Subject: the upright that joins a robot's wheel axle to its two suspension arms and damper. Datum is the axle's axis midway between the arms; x points outboard, z up.

- Arms: pivots along y at z = ±28, each in a fork 32 mm wide. They use bushes of 10 mm outside diameter, 10 long, with 1 mm flanges.
- Axle: stainless steel of 800 MPa tensile strength, comes in from outboard, 20 mm across with two flats 17 apart, top and bottom. Its shoulder stands at x = 7. An M14 x 1.5 thread, hollow with a 9 mm bore for the motor's cable, runs on to x = −33, and washer and nut need the last 20 mm.
- Damper: an eye 10 mm wide and 16 across at z = 52, on a shoulder screw of 8 mm with a 20 mm shoulder and M6 thread.

A kerb puts 375 N upward and 375 N backward on the wheel at x = 70, and about 840 N on the damper. Peak motor torque is 25 N m about the axle. Salt spray; 160 a year.

The three pivots stand one above the other and the axle passes between the lower two, so a plain bar with round ends does the job: 24 mm thick, 104 high and 29.6 wide. With two bush flanges the width fills 31.6 of the fork's 32 mm.

It is milled from 6061-T6, with the pivots bored in one clamping so that they stay parallel. A slot 17 mm wide and 5 deep takes the axle's flats, and the thread passes a 14 mm hole to the nut.

The top is a fork 10.4 mm wide for the damper's eye. One cheek is bored 8 mm, the other drilled for M6, and the screw's 20 mm shoulder ends at the slot's far face. The slot's root at z = 36 leaves 3 mm above the upper bush bore.

The flats are the tight spot. At 25 N m their edges alone would press about 270 MPa, near yield, so the nut must be torqued to share the load: to 55 N m beyond its own locking drag. At a friction of 0.15 that clamps with about 20 kN, and the shoulder alone then holds about 25 N m. The torque for a solid M14 is too much here: 20 kN already puts about 330 MPa in the hollow thread and 200 MPa on the aluminium under the shoulder.

The part in CadQuery (millimetres):

```python
"""Knuckle. Upright between the wishbones; a slot takes the axle's flats, a fork the damper."""

import cadquery as cq

PIVOT_PITCH = 56
FORK_W = 32
PIN_D = 8
BUSH_D = 10
BUSH_FLANGE = 1
EYE_PIN_L = 20
KNUCKLE_T, KNUCKLE_W, EYE_UP = 24, FORK_W - 2 * BUSH_FLANGE - 0.4, 52
EYE_SLOT, EYE_SLOT_ROOT, EYE_SLOT_R = 2 * EYE_PIN_L - KNUCKLE_W, 36, 4.2
LEAD_IN = 0.3
AXLE_LEAD_IN = 0.5
AXLE_THREAD = 14
AXLE_FLATS = 17
FLAT_DEPTH = 5
SIDES = (-1, 1)

r = KNUCKLE_T / 2

knuckle = (
    cq.Workplane("XZ", origin=(0, 0, (EYE_UP - PIVOT_PITCH / 2) / 2))
    .slot2D(EYE_UP + PIVOT_PITCH / 2 + KNUCKLE_T, KNUCKLE_T, 90)
    .extrude(KNUCKLE_W / 2, both=True)
)

# Fork for the damper's eye
fork = (
    cq.Workplane("XY", origin=(0, 0, EYE_SLOT_ROOT))
    .box(2 * KNUCKLE_T, EYE_SLOT, EYE_UP + KNUCKLE_T - EYE_SLOT_ROOT, centered=(True, True, False))
    .faces("<Z")
    .edges("|X")
    .fillet(EYE_SLOT_R)
)
knuckle = knuckle.cut(fork)

# Slot for the axle's flats, and the axle's hole with its lead-in
flats = cq.Workplane("XY", origin=(r - FLAT_DEPTH, 0, 0)).box(
    FLAT_DEPTH, 2 * KNUCKLE_W, AXLE_FLATS, centered=(False, True, True)
)
axle = cq.Workplane("YZ").circle(AXLE_THREAD / 2).extrude(KNUCKLE_T, both=True)
knuckle = (
    knuckle.cut(flats)
    .cut(axle)
    .edges(cq.selectors.NearestToPointSelector((r - FLAT_DEPTH, 0, 0)))
    .chamfer(AXLE_LEAD_IN)
)

# Bush seats and the pin's hole, with a lead-in at each outer mouth
bushes = (
    cq.Workplane("XZ")
    .pushPoints([(0, s * PIVOT_PITCH / 2) for s in SIDES])
    .circle(BUSH_D / 2)
    .extrude(KNUCKLE_W, both=True)
)
pin = cq.Workplane("XZ").center(0, EYE_UP).circle(PIN_D / 2).extrude(KNUCKLE_W)
knuckle = (
    knuckle.cut(bushes)
    .cut(pin)
    .faces("<Y or >Y")
    .edges("%CIRCLE")
    .filter(lambda e: e.radius() < r - 1)
    .chamfer(LEAD_IN)
)

# Smaller hole in the far side of the fork
knuckle = knuckle.cut(cq.Workplane("XZ").center(0, EYE_UP).circle(6 / 2).extrude(-KNUCKLE_W))

result = knuckle
```
